Behind the battery door of a cleaning robot, two fittings need something to sit on: a pull that releases the wheel brakes, and a multipole socket. Design one mount that serves for either; we use 600 a year.

Both fittings go through a standard 22 mm operator hole and are clamped by a nut 27 mm across flats. The pull has a 30 mm head. The socket takes a plug 32 mm wide. They face the rear.

Each mount is fixed to the outer face of an upright 4 mm steel bulkhead and stands square to it. Allow for a hand pull of 150 N straight out of the panel. The place is dry but can be humid.

A flat square of 4 mm mild steel does this: 44 × 44 mm, laser-cut, with one 22.4 mm hole in the middle. One edge is welded to the bulkhead, and the tab is powder coated along with it.

The plug sets the size. With the hole 22 mm from the bulkhead, a 32 mm plug clears the wall by 6 mm, and the 30 mm head by 7 mm. The nut measures 31 mm over its corners, so it can turn too.

The pull bends the tab at its weld: 150 N × 22 mm = 3.3 N m. A section 44 mm wide and 4 mm thick then sees 28 MPa, so no rib or flange is needed. Being symmetrical, the same blank fits the left and the right bulkhead.

CAD program (FreeCAD, mm):

```python
"""Service tab. Welded to a bulkhead: one takes the brake release, the other the socket for the rear shell."""

import FreeCAD as App
import Part
from FreeCAD import Vector

SHEET = 4
BUTTON_HOLE = 22.4
SERVICE_TAB = (44, 44)


def hole(d, depth, above=0.5):
    """A cutter for a hole that runs down -z, as a screw does."""
    return Part.makeCylinder(d / 2, depth + above, Vector(0, 0, -depth))


width, length = SERVICE_TAB
tab = Part.makeBox(width, length, SHEET, Vector(-width / 2, -length / 2, -SHEET))
tab = tab.cut(hole(BUTTON_HOLE, SHEET))

result = tab
Part.show(result)
```
